Female contact for one pole of a mains outlet. One design must serve plug blades of 6 x 2 and 4 x 2 mm and carry 16 A at no more than 5 A/mm².

Datum: the foot, midway between the blade's two faces; x along the blade's width, y across its thickness, z toward the plug; mm. The 6 mm blade is centred at x = 0, the 4 mm blade at x = 1.5.
- Pocket: x -3.45 to 6.45, y ±3.05 at its open end, z = -2; each wall leans in by 0.5° toward the plug. From z = 6.15 upward a ledge closes it beyond x = 4.65, to keep the contact in.
- Live metal at most 16 above the foot.
- The blade may enter 0.2 off centre and the contact may shift 0.1 and tilt slightly.
- Behind, the foot stands on a pad 2 high on a cap 1.6 thick; the contact leaves through the cap by a slot of 6.5 x 1.0 centred at y = 2.4 and ends in an IEC 61210 tab, 6.3 x 0.8, free from z = -3.6.
- Pull-out per blade 5 to 20 N.
- 72,000 a year; air inside up to 65 °C.

The tab fixes the strip at 0.8. C260 brass, three-quarter hard and tinned, conducts and springs well enough to make tab and spring one piece. At 72,000 a year a progressive die cuts and folds it.

Two leaves, 6.3 wide, lean together to a gap of 1.52, so a 2 mm blade bends each by 0.24. I estimate 14 N a leaf; at a friction of 0.3 a blade holds with 2 x 14 x 0.3 = 8 N, to be tested. The lips flare to a mouth of 3.3, so a blade up to 0.6 off centre still enters.

A bridge 6 high joins the leaves at one end and catches under the ledge. The corner where a leaf leaves it has a radius of 1.3, because stress peaks there; the tightest contact may still yield slightly.

Current is densest beside the tab's 1.7 detent hole: 16 / (4.6 x 0.8) = 4.3 A/mm². Bends have an inside radius of one thickness. A tab with a square tip would meet its push-on terminal at the full 0.8, without a lead-in, so a step in the die bevels both faces by 10° over the last 1 mm and leaves the tip 0.45 thick. The lips end 15.5 above the foot.

The part in FreeCAD (millimetres):

```python
"""Contact. Origin: midway between the leaves, where the fork stands on the cap's pad."""

import math
import FreeCAD as App
import Part
from FreeCAD import Vector

FORK_T, FORK_R, FORK_W, FORK_GAP = 0.8, 0.8, 6.3, 4
FORK_BRIDGE, FORK_STEP, FORK_NOTCH_R, FORK_ROOT = 6, 1.4, 1.3, 7.6
LEAF_L, LEAF_LEAN, LIP_L, LIP_FLARE = 6.3, 12, 1.8, 30  # a blade 2 thick bends each leaf by 0.24
TAB_L, TAB_LEAD, TAB_BEVEL, DETENT_D, DETENT_AT = 8, 1, 10, 1.7, 4.3  # IEC 61210 push-on tab, 6.3 x 0.8
LEAF_Y = (FORK_GAP + FORK_T) / 2
CAP_T = 1.6
PAD_H = 2


def polar(length, angle):
    """Vector in the leaf's section, at an angle from its horizontal axis."""
    a = math.radians(angle)
    return Vector(0, length * math.cos(a), length * math.sin(a))


def strip_sides(point, before, after):
    """Inward and outward corners of the strip, where its lean changes at a point of the middle line."""
    half_width = FORK_T / 2 / math.cos(math.radians(after - before) / 2)
    across = polar(half_width, (before + after) / 2)
    return point - across, point + across


def edges_at(shape, *middles):
    """Edges of the shape that have their middles at the given points."""
    return [e for e in shape.Edges if any(e.CenterOfMass.distanceToPoint(m) < 0.01 for m in middles)]


def prism(points, width):
    """Section in the YZ plane, extruded to half the width on each side of it."""
    face = Part.Face(Part.makePolygon(points + points[:1]))
    return face.extrude(Vector(width, 0, 0)).translated(Vector(-width / 2, 0, 0))


def round_ended_block(length, width, radius):
    """Block as high as the bridge, from x = 0, with its two far upright edges rounded."""
    block = Part.makeBox(length, width, FORK_BRIDGE, Vector(0, -width / 2, 0))
    corners = [Vector(length, y, FORK_BRIDGE / 2) for y in (-width / 2, width / 2)]
    return block.makeFillet(radius, edges_at(block, *corners))


def push_on_tab(length):
    """Hangs from the origin; both faces are bevelled at its tip"""
    slope = math.tan(math.radians(TAB_BEVEL))
    tip = FORK_T / 2 - TAB_LEAD * slope
    top = tip + length * slope
    wedge = prism(
        [Vector(0, -tip, -length), Vector(0, tip, -length), Vector(0, top, 0), Vector(0, -top, 0)],
        2 * FORK_W,
    )
    tab = Part.makeBox(FORK_W, FORK_T, length, Vector(-FORK_W / 2, -FORK_T / 2, -length))
    corners = [Vector(x, 0, -length) for x in (-FORK_W / 2, FORK_W / 2)]
    tab = tab.makeChamfer(TAB_LEAD, edges_at(tab, *corners))
    detent = Part.makeCylinder(
        DETENT_D / 2, 2 * FORK_T, Vector(0, -FORK_T, DETENT_AT - length), Vector(0, 1, 0)
    )
    return tab.cut(detent).common(wedge)


root = Vector(0, LEAF_Y, FORK_ROOT)
throat = root + polar(LEAF_L, 90 + LEAF_LEAN)
lip = throat + polar(LIP_L, 90 - LIP_FLARE)
back = FORK_W / 2 + FORK_STEP + FORK_R + FORK_T / 2

foot_in, foot_out = strip_sides(Vector(0, LEAF_Y, 0), 0, 0)
root_in, root_out = strip_sides(root, 0, LEAF_LEAN)
throat_in, throat_out = strip_sides(throat, LEAF_LEAN, -LIP_FLARE)
lip_in, lip_out = strip_sides(lip, -LIP_FLARE, -LIP_FLARE)

# the two leaves
leaf = prism([foot_in, foot_out, root_out, throat_out, lip_out, lip_in, throat_in, root_in], FORK_W)
leaf = leaf.makeFillet(FORK_R, edges_at(leaf, root_in, throat_out))
leaf = leaf.makeFillet(FORK_R + FORK_T, edges_at(leaf, root_out, throat_in))
other_leaf = leaf.mirror(Vector(0, 0, 0), Vector(0, 1, 0))

# the bridge between them
bridge = round_ended_block(back + FORK_T / 2, FORK_GAP + 2 * FORK_T, FORK_R + FORK_T)
inside = round_ended_block(back - FORK_T / 2, FORK_GAP, FORK_R)

fork = bridge.cut(inside).fuse([leaf, other_leaf]).removeSplitter()
notches = [Vector(FORK_W / 2, y, FORK_BRIDGE) for y in (-LEAF_Y, LEAF_Y)]
fork = fork.makeFillet(FORK_NOTCH_R, edges_at(fork, *notches))

tab = push_on_tab(PAD_H + CAP_T + TAB_L).translated(Vector(0, LEAF_Y, 0))
contact = fork.fuse(tab).removeSplitter()

result = contact
Part.show(result)
```
